Inside a toy quadcopter's belly, one piece must locate an 11 g pouch cell, 25 x 32 x 7 mm, and carry the flight board above it. Heights are from the closed door's inner face, y runs to the tail from the middle. The cell's rear end is at y 13.2, with its connector behind, and soft foam goes above and in front of it. The board's underside is 11.7 mm up, on 1 mm rubber washers squeezed to 0.8 mm, with screws at (±15.75, ±15.75).

Two shell bosses, 3.2 mm across, end 8.4 mm up at (17.8, -9.5) and (-17.8, 9.5). The door's hinge pins, at y -24.6, lie in seats open at the top, 1.9 mm up, and must be kept in; its heels must stop at y -21.8 when it is 96 degrees open. A switch at x 18.4, 8.6 mm long, ends 3.5 mm up and needs holding down. The board's two 1.1 mm battery leads get tugged at each change. Quantity: 100,000 a year.

This piece does several small jobs at once, which saves parts and screws. It is an ABS moulding with a 1 mm roof 8.4 mm above the door, leaving 1.4 mm for foam over the cell. Its side walls come down to just above the hinge seats and close them. The front wall stops the door's heels, and two small legs reach over the switch with 0.2 mm to spare.

Behind the cell stand two ribs with a 15 mm gap between them, so that a finger can hook the cell out. The roof has two windows of 23 x 13.5 mm to save mass, and the bar left between them carries the foam. Four posts on the roof hold the board level. A fork on one side grips the leads, so that a tug ends there and not at the solder. Through a gap of 1.1 mm, as wide as a lead, they would slip. The gap is therefore 0.9 mm at its mouth and a little less at the roof, which squeezes each lead by at least 0.2 mm. The screw ears have shallow sockets that drop over the shell's bosses and locate the cradle.

CAD program (build123d, mm):

```python
"""Battery cradle. Heights are the aircraft's: the closed door's inner face lies at z = 54.8."""

import math
from build123d import *

BASE = (Align.CENTER, Align.CENTER, Align.MIN)
TOP = (Align.CENTER, Align.CENTER, Align.MAX)
DRAFT = 1.0
PLAY = 0.2  # clearance of pegs, spigots, pockets and glued seats
BELLY = 53.2
PILOT_D = 1.1
CLEAR_D = 1.6
BOSS_D = 3.2
POWER_WIRE = 1.1
BAY_HALF = 13
CELL_L = 32
CELL_FRONT = -18.8
CELL_PLAY = 2
BAY_MIDDLE = CELL_FRONT + (CELL_L - CELL_PLAY) / 2
DOOR_T = 1.6
HINGE_Y = -24.6
HINGE_D = 2.6
HINGE_TOP = 56.7
HEEL_L = 6.8
HEEL_H = 2.1
DOOR_SWING = 96
ROOF_LOW, CRADLE_WALL, CRADLE_SCREWS = 63.2, 1, [(17.8, -9.5), (-17.8, 9.5)]
GRIP_Y = 20.5
GRIP_H = 3
GRIP_GAP = POWER_WIRE - 0.2  # the fork squeezes each lead, so that a tug doesn't reach the solder
FINGER_GAP = 15
SWITCH_X = 18.4
SWITCH_Z = 54.7
SWITCH_SIZE = (3.7, 8.6, 3.6)
BOARD_Z = 66.5
BOARD_HOLES = 31.5
DAMPER_D, DAMPER_T = 4, 0.8  # a washer of 1 mm, squeezed by a fifth


def polar(radius, degrees, z=0.0):
    return Vector(radius * math.cos(math.radians(degrees)), radius * math.sin(math.radians(degrees)), z)


def rib(x, y, tip, root, length, width, turn=0.0, draft=DRAFT / 2):
    """An upright block of that size at the level tip, growing by the draft toward the level root."""
    grow = 2 * abs(root - tip) * math.tan(math.radians(draft))
    ends = [Pos(x, y, z) * Rot(0, 0, turn) * Wire.make_rect(length + more, width + more) for z, more in ((tip, 0), (root, grow))]
    return Solid.make_loft(ends, ruled=True)


roof, rear, front = ROOF_LOW + CRADLE_WALL, CELL_FRONT + CELL_L, CELL_FRONT - CELL_PLAY
side_x, nose = BAY_HALF + PLAY + CRADLE_WALL / 2, HINGE_Y - HINGE_D / 2 - 0.8
stop = HINGE_Y + (polar(HEEL_L, 180 - DOOR_SWING) + polar(HEEL_H, 90 - DOOR_SWING)).X
keeper_x, keeper_l, keeper_y = (side_x + SWITCH_X + 1.2) / 2, SWITCH_X + 1.2 - side_x, SWITCH_SIZE[1] / 2 - 0.6
tail, prongs = GRIP_Y + POWER_WIRE / 2 + CRADLE_WALL + 0.3, [GRIP_Y + side * (GRIP_GAP + CRADLE_WALL) / 2 for side in (1, -1)]
with BuildPart() as cradle:
    with BuildSketch(Plane.XY.offset(ROOF_LOW)):
        with Locations((0, nose - 0.1)):
            Rectangle(2 * side_x + CRADLE_WALL + 0.2, rear + CRADLE_WALL - nose + 0.3, align=(Align.CENTER, Align.MIN))
        with Locations((side_x, rear), (-side_x, rear)):
            Rectangle(CRADLE_WALL + 0.2, tail - rear + 0.1, align=(Align.CENTER, Align.MIN))
        for x, y in ((a * BOARD_HOLES / 2, b * BOARD_HOLES / 2) for a in (1, -1) for b in (1, -1)):
            SlotCenterPoint((x * 0.87, y * 0.87), (x, y), 4.4)
        for x, y in CRADLE_SCREWS:
            SlotCenterPoint((x * 0.88, y), (x, y), 5.8)
        with Locations((keeper_x, 0)), GridLocations(0, 2 * keeper_y, 1, 2):
            Rectangle(keeper_l + 0.2, CRADLE_WALL + 0.2)
        with Locations((0, BAY_MIDDLE)), GridLocations(0, 18.5, 1, 2):
            RectangleRounded(23, 13.5, 2, mode=Mode.SUBTRACT)
        with Locations((0, stop - 0.1)):
            Rectangle(2 * BAY_HALF + PLAY, 6, align=(Align.CENTER, Align.MAX), mode=Mode.SUBTRACT)
    extrude(amount=CRADLE_WALL)
    add([rib(side * side_x, (nose + tail) / 2, HINGE_TOP + 0.05, ROOF_LOW, CRADLE_WALL, tail - nose) for side in (1, -1)])
    add(rib(0, (stop + front) / 2, HINGE_TOP + 1.3, ROOF_LOW, 2 * side_x, front - stop - 0.06))
    add([rib(side * (FINGER_GAP / 2 + 2.5), rear + CRADLE_WALL / 2 + 0.07, BELLY + DOOR_T + 0.1, ROOF_LOW, 5, CRADLE_WALL) for side in (1, -1)])
    add([rib(-side_x, y, roof + GRIP_H, roof, CRADLE_WALL, CRADLE_WALL) for y in prongs])
    add([rib(side * 12.7, rear + CRADLE_WALL / 2, HINGE_TOP + 0.5, ROOF_LOW, 2, CRADLE_WALL - 0.1) for side in (1, -1)])
    add([rib(keeper_x, side * keeper_y, SWITCH_Z + SWITCH_SIZE[2] + PLAY, ROOF_LOW, keeper_l, CRADLE_WALL) for side in (1, -1)])
    with Locations((0, 0, ROOF_LOW)), Locations(*CRADLE_SCREWS):
        Cylinder(2.7, 1, align=TOP)
        Cylinder((BOSS_D + PLAY) / 2, 1, align=TOP, mode=Mode.SUBTRACT)
        Hole(CLEAR_D / 2)
    with Locations((0, 0, roof)), GridLocations(BOARD_HOLES, BOARD_HOLES, 2, 2):
        Cone(DAMPER_D / 2, DAMPER_D / 2 - 0.1, BOARD_Z - DAMPER_T - roof, align=BASE)
        Cylinder(BOSS_D / 2 + 0.2, CRADLE_WALL + 1, align=TOP)
        Hole(PILOT_D / 2)

result = cradle.part
```
